Each rubber roller of a mecanum wheel turns on a fixed axle between two 4 mm steel tabs, whose inner faces are 112.4 mm apart and which each have a reamed 6 mm hole on the roller's line. The roller's two plain bushes, 12 mm in the bore and 20 mm long, have their centres 11.2 mm in from those faces, and up to 1.8 kN can rest on one of them. A worn roller has to come out sideways without the tabs being spread, in a dry but dusty hall, and the maker needs 4,800 axles a year.

To come out sideways, the axle must end at the tabs' inner faces, so it is 112.4 mm long and is held by a screw through each tab. I use shoulder screws: the 6 mm shoulder locates in tab and axle, and the M5 thread only clamps.

- Each end has a 6 mm reamed seat, 7 mm deep, for the 6 mm of a 10 mm shoulder that passes the tab. An M5 thread follows, to 17 mm from the end.
- The diameter is 11.95 mm, 0.05 under the bushes.
- With 1.8 kN on one bush the near tab takes 1.62 kN. At 11.2 mm that gives 18 N m, or 112 MPa with the threaded hole counted, which C45 bears well.

The ends are faced, drilled, reamed and tapped on a lathe. The outside is then ground centreless, because plain bushes wear quickly on a turned surface and 4,800 a year suit that machine. Chamfers of 0.5 mm protect the bushes on entry.

CAD program (FreeCAD, mm):

```python
"""Roller axle."""

import math
import FreeCAD as App
import Part
from FreeCAD import Vector

TUBE_L = 110
BUSH_BORE = 12
WASHER_T = 1
RUNNING, END_PLAY = 0.05, 0.2  # clearance off a shaft; a roller's play at each end
ROLLER_AXLE_L = TUBE_L + 2 * (WASHER_T + END_PLAY)
FITTED_D = 6
FITTED_SEAT = 7
PITCH = {3: 0.5, 4: 0.7, 5: 0.8, 6: 1, 8: 1.25}


def tapped(top, inward, d, depth):
    """Blind tapped hole from a point inward: the thread, and the tap drill three pitches deeper."""
    core = (d - PITCH[d]) / 2
    floor = depth + 3 * PITCH[d]
    thread = Part.makeCylinder(d / 2, depth, top, inward)
    drill = Part.makeCylinder(core, floor - depth, top + inward * depth, inward)
    tip = Part.makeCone(core, 0, core * math.tan(math.radians(20)), top + inward * floor, inward)
    return thread.multiFuse([drill, tip])


ROLLER_THREAD = 17

axle = Part.makeCylinder((BUSH_BORE - RUNNING) / 2, ROLLER_AXLE_L, Vector(0, 0, -ROLLER_AXLE_L / 2))
axle = axle.makeChamfer(0.5, [e for e in axle.Edges if isinstance(e.Curve, Part.Circle)])
for side in (1, -1):
    end = Vector(0, 0, side * ROLLER_AXLE_L / 2)
    inward = Vector(0, 0, -side)
    axle = axle.cut(tapped(end, inward, 5, ROLLER_THREAD))
    axle = axle.cut(Part.makeCylinder(FITTED_D / 2, FITTED_SEAT, end, inward))

result = axle.removeSplitter()
Part.show(result)
```
